Three work rollers steady a shaft in a lathe, and each turns on one of these parts in a fork, under up to 24.7 kN. From the fork's middle, the roller's inner ring is 28 mm wide with a 32 mm bore and an oil groove at its centre; the two cheeks have 32 mm bores and reach from 14.1 to 29.8 mm, and nothing may stand out beyond them. M8 set screws come in from the front at 20.5 mm to either side, or in one of the forks to the far side only, lubricating oil arrives from the back at 20.5 mm on the far side, and the part must come out from the near side for a roller change; 600 a year.

The ring's bore sets the diameter, 31.98 mm for a sliding fit, and the cheeks set the length of 59.6 mm. Between the cheeks' middles the load bends the pin with 12.35 kN x 15 mm = 185 Nm, or about 58 MPa, so there is steel to spare for an oil way.

A 5 mm hole runs 53 mm down the middle. One 3 mm cross hole takes oil in at the far cheek, and another lets it out under the ring. An M6 thread at the near end takes the plug, and a pulling screw when the roller is changed.

Two flats, 2.5 mm deep and 10 mm wide, face the set screws. They stop the pin from turning or creeping, and keep the oil holes at the back.

The pin is turned from 16MnCr5, case-hardened below the thread and ground, so that rings can be changed without scoring it.

The part in build123d (millimetres):

```python
"""Roller pin, drawn down from its near end at z = 0, with its flats toward +X, the front. The fork's middle is at z = -29.8."""

from build123d import *

TAP_DRILL = {3: 2.5, 4: 3.3, 5: 4.2, 6: 5, 8: 6.8, 10: 8.5}
LEAD_IN = 0.5
PIN_PLAY = 0.02
PIN_FLAT, PIN_FLAT_W = 2.5, 10
ARM_HALF = 29.8
ROLLER_PIN_D, ROLLER_PIN_SINK_D = 32, 8
ROLLER_PIN_BORE, ROLLER_PIN_THREAD, ROLLER_OIL_D = 53, 9, 3
LOCK_Z = 20.5
IN = (0, 0, -1)
REARWARD = (-1, 0, 0)
UP = (Align.CENTER, Align.CENTER, Align.MIN)
DOWN = (Align.CENTER, Align.CENTER, Align.MAX)


def planes(at, way):
    """One place, or a pattern if at is a list."""
    return [Plane(p, z_dir=way) for p in (at if isinstance(at, list) else [at])]


def hole(at, way, d, depth, lead_in=0.0, ahead=0):
    """It starts so far ahead of a slanting face."""
    with Locations([p.offset(-ahead) for p in planes(at, way)]):
        Cylinder(d / 2, depth + ahead, align=UP, mode=Mode.SUBTRACT)
        if lead_in:
            Cone(d / 2 + lead_in, d / 2, lead_in, align=UP, mode=Mode.SUBTRACT)


def drilled_depth(d, thread):
    """A tap needs two pitches of hole below its thread."""
    return thread + 2 * (d - TAP_DRILL[d])


def tapped(at, way, d, thread, drilled=None):
    hole(at, way, TAP_DRILL[d], drilled or drilled_depth(d, thread))
    hole(at, way, d, thread)


def block(xs, ys, zs, mode=Mode.SUBTRACT):
    with Locations((min(xs), min(ys), min(zs))):
        Box(*(abs(b - a) for a, b in (xs, ys, zs)), align=Align.MIN, mode=mode)


ROLLER_PIN_L = 2 * ARM_HALF
ROLLER_FLATS_AT = (ARM_HALF - LOCK_Z, ARM_HALF + LOCK_Z)


def pin_flat(d, at):
    block((d / 2 - PIN_FLAT, d), (-d, d), (-at - PIN_FLAT_W / 2, -at + PIN_FLAT_W / 2))


with BuildPart() as pin:
    Cylinder((ROLLER_PIN_D - PIN_PLAY) / 2, ROLLER_PIN_L, align=DOWN)
    chamfer(pin.edges().filter_by(GeomType.CIRCLE), LEAD_IN)
    tapped((0, 0, 0), IN, 6, ROLLER_PIN_THREAD, ROLLER_PIN_BORE)
    hole((0, 0, 0), IN, 6, 1, (ROLLER_PIN_SINK_D - 6) / 2)
    for depth in ROLLER_FLATS_AT:
        pin_flat(ROLLER_PIN_D, depth)
    for depth in (ARM_HALF, ROLLER_FLATS_AT[1]):
        hole((0, 0, -depth), REARWARD, ROLLER_OIL_D, ROLLER_PIN_D)

result = pin.part
```
